Liquid hoses cross our instrument's cabinet above circuit boards. We need something under them that leads a weeping joint's water, up to 10 ml/min, to a drain.

Datum: the cabinet's front left corner at bench level; x right, y back, z up, in mm.

- Liquid couplings enter from the left at (y 368, z 275), (368, 227) and (324, 224). The first two have tails 19 thick ending at x = 44.5; the third is 9 thick and ends at 40.5. The first two have a 22 thread up to x = 32.5, and a nut, 26 across flats, that is run on from the inside over the tail.
- The hoses leave through a 32 hole at y 370, z 260 in a steel bulkhead whose left face is x = 693.
- On the way is a wall at x = 100 to 102, with an opening y 280 to 440, z 90 to 360.
- An extraction hose, 35 thick, runs beneath at y 368, z 160.
- The drain pipe, of steel, 16 thick with a bore of 13, stands at x 130, y 324; its top is at z 204.

The water may be saline. One per instrument, 200 a year.

The part has to start under the coupling tails, pass the wall's opening and end at the bulkhead. That makes a trough 661 mm long and 110 mm wide, from x = 32 to 693.

It is 1.5 mm DC01 steel, laser-cut and bent, so it can be welded to the steel bulkhead. That wall closes its right end. The corner seams, the seam along the bulkhead and the joint with the drain pipe are welded tight, without gaps, and the whole is powder coated against saline.

The floor's underside lies at z = 204, 26 mm over the extraction hose. The left lip is only 7.5 mm high, to z = 211.5, because the nut of the lower 19 mm tail has to pass over it: it measures 30 mm over its corners and comes down to 212, so just 0.5 mm stays free. The lip can't be made higher. Welding can shift it by 1 mm, and then the nut won't pass, so the lip must come down to 6.5 mm: that leaves 1.5 mm free, and the lip still stands 5 mm above the floor's upper face. The long walls rise 96 mm, to z = 300, past the upper coupling and the bulkhead's hole, to catch a sideways drip.

A 13 mm hole matches the drain. The floor has no fall, so a little water stands before it drains.

The part in CadQuery (millimetres):

```python
"""Gutter."""

import math

import cadquery as cq

CAB_W = 695
T = 2
SKIN = 1.5
INSIDE = CAB_W - T
GUTTER, GUTTER_Z, GUTTER_H, DOWNPIPE = (32, INSIDE, 292, 402), 204, 96, (130, 324)
LIP = 7.5

u0, u1, v0, v1 = GUTTER
bend = 2 * SKIN  # outer bend radius, the inner one is SKIN
length = u1 - u0 - bend

# Floor and the two long walls
channel = (
    cq.Workplane("XY", origin=(u0 + bend, v0, GUTTER_Z))
    .box(length, v1 - v0, GUTTER_H, centered=False)
    .edges("|X").edges("<Z")
    .fillet(bend)
)
trough = (
    cq.Workplane("XY", origin=(u0 + bend, v0 + SKIN, GUTTER_Z + SKIN))
    .box(length, v1 - v0 - 2 * SKIN, GUTTER_H - SKIN, centered=False)
    .edges("|X").edges("<Z")
    .fillet(SKIN)
)

# Low lip on the left end, between the bends of the walls
s = math.sqrt(0.5)
lip = (
    cq.Workplane("XZ", origin=(u0 + bend, v1 - bend, GUTTER_Z + bend))
    .moveTo(0, -bend)
    .threePointArc((-bend * s, -bend * s), (-bend, 0))
    .lineTo(-bend, LIP - bend)
    .lineTo(-SKIN, LIP - bend)
    .lineTo(-SKIN, 0)
    .threePointArc((-SKIN * s, -SKIN * s), (0, -SKIN))
    .close()
    .extrude(v1 - v0 - 2 * bend)
)

downpipe = (
    cq.Workplane("XY", origin=(*DOWNPIPE, GUTTER_Z - SKIN))
    .circle(13 / 2)
    .extrude(3 * SKIN)
)

result = channel.cut(trough).union(lip).cut(downpipe)
```
